The battery console of an exercise machine has five keys in a column beside its display. Design what the finger presses, between the circuit board and the front shell. Heights are from the board's front face.

- Switches: five on the board, 22.5 mm apart in a line, 5.05 mm high, clicking after about 0.25 mm.
- Shell: its inside face is at 6.8 and its outside face at 8.5, with a round 18.8 mm hole over each switch.
- Room on the board: 35 mm across the line of keys and 117 mm along it.
- Keys must stand slightly proud of the shell, return by themselves, and not rest on their switches.
- Sweaty fingers, indoor air.
- One set per console, 1,000 a year, fitted by hand without small loose pieces.

Five loose caps with springs would be slow to fit, so all five keys are one silicone pressing that springs back by itself.

It is a shallow tray, 26 x 115.5 mm, standing on the board with 1.8 mm walls. At 6.8 mm high it fills the space up to the shell, which holds it down without screws. Its roof is 1 mm thick. About 2 mm of that thin web is left beside each key, and it flexes when the key is pressed.

The keys are 18 mm across, with 0.4 mm of play all round in their holes. They rise to 9.4 mm, 0.9 mm proud of the shell's outside face, and their edges are rounded.

Under each key a 5 mm stub ends at 5.25 mm, 0.2 mm above its switch, so the switch stays unloaded at rest. The key then moves about 0.45 mm to the click. Draft on keys, walls and stubs lets the pad leave its mould.

The model, in OpenSCAD:

```openscad
// Keypad. Stands on the board; each key's stub lies over a switch.

$fn = 96;

DRAFT = 1;
WALL = 2.2;
KEY_PITCH = 22.5;
KEY_D = 18;
KEYS = 5;
BOARD_Z = -9;
KEYPAD = [26, KEYS * KEY_PITCH + 3, -BOARD_Z - WALL];
SWITCH_H = 5.05;
EPS = 0.01;

keys = [for (k = [0 : KEYS - 1]) [0, (k - (KEYS - 1) / 2) * KEY_PITCH]];

// A drafted round post, r at z = 0, its top edge rounded; sink lengthens it below z = 0.
module post(r, h, edge = 0, sink = 0) {
    steps = 16;
    slope = tan(DRAFT);
    arc_r = r - (h - edge) * slope - edge / cos(DRAFT);
    top = edge > 0
        ? [for (i = [0 : steps])
            let (a = DRAFT + (90 - DRAFT) * i / steps)
            [arc_r + edge * cos(a), h - edge + edge * sin(a)]]
        : [[r - h * slope, h]];
    rotate_extrude()
        polygon(concat([[0, -sink], [r + sink * slope, -sink]], top, [[0, h]]));
}

// A drafted, round-edged block on z = 0: the outside or the hollow of a moulded shell.
module tray(w, h, depth, corner, edge, sink = 0) {
    hull()
        for (x = [-1, 1], y = [-1, 1])
            translate([x * (w / 2 - corner), y * (h / 2 - corner), 0])
                post(corner, depth, edge, sink);
}

// Drafted bosses, d across at their tip.
module boss(d, places, root, tip, edge = 0) {
    length = abs(root - tip);
    for (p = places)
        translate([p.x, p.y, root])
            rotate([tip > root ? 0 : 180, 0, 0])
                post(d / 2 + length * tan(DRAFT), length, edge, EPS);
}

module keypad_hollow() {
    tray(KEYPAD.x - 3.6, KEYPAD.y - 3.6, KEYPAD.z - 1, 2, 0.5, EPS);
}

union() {
    difference() {
        tray(KEYPAD.x, KEYPAD.y, KEYPAD.z, 3.8, 0.5);
        keypad_hollow();
    }
    boss(KEY_D, keys, KEYPAD.z, 0.4 - BOARD_Z, 0.8);
    boss(5, keys, KEYPAD.z - 1, SWITCH_H + 0.2);
}
```
